A limit switch stands beside a gearbox and has to be held from the gearbox's flat milled face, which has two M6 threads, one 15 mm above and one 15 mm below the shaft's height. Taking the line of those threads as datum, the face reaches 14 mm inward and 5.5 mm outward, and 24.5 mm below shaft height; the switch's M12 bush, 14 mm long with a 4 mm nut, sits 54 mm outward at shaft height. Some users add a second switch 30 mm further out. A cam pushes each switch squarely off the face with 10 N; indoors, 400 a year.

Face and switch lie in one plane, so a flat arm does the job without a bend. I cut it by laser from 5 mm S355, deburr it and paint it.

It is 121 mm long and 45 mm high, starts 12 mm inside the screw line, and so keeps its inner end within the milled face. Two 6.6 mm holes take the M6 screws. Two 12.5 mm holes, at 54 and 84 mm, take the switch and a possible second one.

Stiffness counts, since the arm's bending would shift the switching point. The cam pushes the arm off the face, so it bends from the screw line, 54 mm from the switch, where 10 N bends it by 10 × 54³ / (3 × 210,000 × 469) = 0.005 mm. A second switch, at 84 mm, bends it by 0.02 mm at its own hole, or 0.03 mm there when both are pressed at once, which is still little. The bush still has 5 mm to spare after plate and nut.

The part in build123d (millimetres):

```python
"""Switch bracket. A flat arm on the gearbox; the origin is the switch's hole, 54 mm outward of the screw line. The x constants count from the gearbox's middle."""

from build123d import *

M4, M5, M6, M8 = (4, 0.7), (5, 0.8), (6, 1), (8, 1.25)
M12_FINE = (12, 1)
CLEARANCE = {M4: 4.5, M5: 5.5, M6: 6.6, M8: 9}
BRACKET_X = (48, 169)
BRACKET_H = 45
BRACKET_T = 5
BRACKET_SCREW_X = 60
BRACKET_SCREW_PITCH = 30
SWITCH_X = 114
SWITCH_PITCH = 30

with BuildPart() as bracket:
    with BuildSketch():
        with Locations((BRACKET_X[0] - SWITCH_X, 0)):
            RectangleRounded(BRACKET_X[1] - BRACKET_X[0], BRACKET_H, 1, align=(Align.MIN, Align.CENTER))
        with Locations((0, 0), (SWITCH_PITCH, 0)):  # the second hole is for a further switch
            Circle(M12_FINE[0] / 2 + 0.25, mode=Mode.SUBTRACT)
        with Locations((BRACKET_SCREW_X - SWITCH_X, 0)), GridLocations(0, BRACKET_SCREW_PITCH, 1, 2):
            Circle(CLEARANCE[M6] / 2, mode=Mode.SUBTRACT)
    extrude(amount=BRACKET_T)

result = bracket.part
```
